Four legs hold up a belt conveyor in a machine shop, and this is one of them. Above the floor, its lower end stands at 66 mm on a foot plate and its upper end meets the underside of a side rail at 727 mm. Rail and foot plate are each fixed by two M8 screws, 40 mm apart along the conveyor and entering the leg's ends; the upper pair reach 20 mm in, the lower pair 18 mm. At 250 mm up, a cross bar with an M8 thread in its end butts against the leg's inner side. Conveyor and load weigh about 105 kg together, or some 260 N a leg. The frame also has to carry an earth connection through its joints. 200 legs a year.

With 260 N a leg, strength decides nothing; easy joints do. A slotted aluminium profile of 40 × 80 mm already has two cores 40 mm apart, exactly where the end screws come. They only need tapping M8, 27 mm deep, so there are no welded end plates.

The leg is sawn to 727 − 66 = 661 mm and drilled in a jig. For the cross bar, one hole is drilled 184 mm from the lower end: 14 mm wide through the outer wall, then 9 mm through the inner one. The screw's head drops through into the profile's central hollow and clamps the inner wall alone, so a short screw does and the section isn't squeezed.

The 80 mm side lies along the conveyor, which spreads the screws in the direction in which the belt starts and stops. The profile is anodised, but threads and screw seats stay bare to carry the earth.

The part in build123d (millimetres):

```python
"""Conveyor leg, upright: z = 0 is its lower end, 66 mm above the floor."""

import math
from collections import namedtuple
from functools import cache
from build123d import *

EDGE = 0.5
PIPE, BIG_PIPE = 9.728, 16.662  # R1/8 and G1/8; R3/8
PITCH = {3: 0.5, 4: 0.7, 5: 0.8, 6: 1, 8: 1.25, PIPE: 0.907, 10: 1.5, 12: 1.75, 16: 1.5, BIG_PIPE: 1.337, 20: 2.5}
TAP_DRILL = {3: 2.5, 4: 3.3, 5: 4.2, 6: 5, 8: 6.8, PIPE: 8.8, 10: 8.5, 12: 10.2, 16: 14.5, BIG_PIPE: 15.25, 20: 17.5}
CLEAR = {3: 3.4, 4: 4.5, 5: 5.5, 6: 6.6, 8: 9, 10: 11, 12: 13.5, 20: 22}
COUNTERBORE = {6: 11, 8: 14, 10: 18, 12: 22, 20: 33}
BELT_T = 3
ROLLER_OD = 60
BELT_Z = 800
RAIL_W = 40
RAIL_H = 80
PORT_PITCH = 40
SLOT_W, SLOT_LIP, SLOT_ROOM, SLOT_DEPTH, RAIL_VOID = 8, 3.5, 19, 10, (32, 15)
BRACE_Z = 250
LEG_Z = 66


def mirrored(half):
    """A whole outline from its right half."""
    return [*half, *((-x, y) for x, y in reversed(half) if x)]


AXLE_Z = BELT_Z - BELT_T - ROLLER_OD / 2
LEG_L = AXLE_Z - RAIL_H / 2 - LEG_Z
UP = (0, 0, 1)
DOWN = (0, 0, -1)
LEFT = (-1, 0, 0)
Drilled = namedtuple("Drilled", "at along d depth tap thread ream sink", defaults=(0, 0, False, 0))


def top(points, z):
    return [((x, y, z), DOWN) for x, y in points]


def under(points, z):
    return [((x, y, z), UP) for x, y in points]


def drilled(d, depth, spots, sink=0):
    return [Drilled(at, along, d, depth, sink=sink) for at, along in spots]


def tapped(m, thread, spots):
    return [Drilled(at, along, TAP_DRILL[m], thread + 3 * PITCH[m], m, thread) for at, along in spots]


def spun(profile):
    """A solid of revolution about Z, from (radius, z) corners."""
    with BuildPart() as solid:
        with BuildSketch(Plane.XZ):
            Polygon(*profile, align=None)
        revolve(axis=Axis.Z)
    return solid.part


def drill(holes):
    """Cuts holes with their threads, countersinks and drill points."""
    tools = []
    for h in holes:
        r = (h.tap or h.d) / 2
        mouth = [(h.sink / 2, 0), (r, h.sink / 2 - r)] if h.sink else [(r, 0)]
        thread = [(r, h.thread), (h.d / 2, h.thread)] if h.tap else []
        tools.append(Plane(origin=h.at, z_dir=h.along) * spun([(0, 0), *mouth, *thread, (h.d / 2, h.depth), (0, h.depth + 0.3 * h.d)]))
    add(tools, mode=Mode.SUBTRACT)


def corners_of(sketch):
    """The vertices at which an outline is not smooth."""
    sharp = []
    for v in sketch.vertices():
        ways = [e.tangent_at(t) for e in sketch.edges() for t in (0, 1) if (e.position_at(t) - Vector(v)).length < 1e-4]
        if abs(ways[0].dot(ways[-1])) < 0.995:
            sharp.append(v)
    return sharp


def outline(points, circles=(), blend=0):
    """A sketch of a polygon and circles (x, y, r), with its corners blended."""
    turn = sum(a[0] * b[1] - b[0] * a[1] for a, b in zip(points, [*points[1:], points[0]]))
    middle = sum((Vector(p) for p in points), Vector()) / len(points)
    with BuildSketch() as sketch:
        Polygon(*(points if turn > 0 else points[::-1]), align=None)
        for x, y, r in circles:
            with Locations(Pos(x, y) * Rot(0, 0, math.degrees(math.atan2(middle.Y - y, middle.X - x)))):
                Circle(r)
        if blend:
            fillet(corners_of(sketch), blend)
    return sketch.sketch


PORTS = [(0, s * PORT_PITCH / 2) for s in (1, -1)]


def profile_section():
    """Slotted profile 40 x 80, slot 8."""
    slot = outline(mirrored([(SLOT_W / 2, 1), (SLOT_W / 2, -SLOT_LIP), (SLOT_ROOM / 2, -SLOT_LIP), (SLOT_ROOM / 2, 2.5 - SLOT_DEPTH), (SLOT_ROOM / 2 - 2.5, -SLOT_DEPTH)]))
    places = [Rot(0, 0, a) * Pos(0, RAIL_H / 2) for a in (0, 180)] + [Pos(*p) * Rot(0, 0, a) * Pos(0, RAIL_W / 2) for p in PORTS for a in (90, 270)]
    with BuildSketch() as section:
        RectangleRounded(RAIL_W, RAIL_H, 4)
        add([place * slot for place in places], mode=Mode.SUBTRACT)
        Rectangle(*RAIL_VOID, mode=Mode.SUBTRACT)
        with Locations(*PORTS):
            Circle(TAP_DRILL[8] / 2, mode=Mode.SUBTRACT)
    return section.sketch


def profile_holes(length, cross, thread):
    """Tapped ends, and holes for the screws of cross bars; +X is the outer side."""
    spots = [((RAIL_W / 2, 0, z), LEFT) for z in cross]
    return [*tapped(8, thread, top(PORTS, length) + under(PORTS, 0)), *drilled(COUNTERBORE[8], 6, spots, COUNTERBORE[8] + 2 * EDGE), *drilled(CLEAR[8], RAIL_W + 1, spots)]


LEG_HOLES = profile_holes(LEG_L, [BRACE_Z - LEG_Z], 27)


@cache
def make_leg():
    with BuildPart() as leg:
        extrude(profile_section(), LEG_L)
        drill(LEG_HOLES)
    return leg.part


result = make_leg()
```
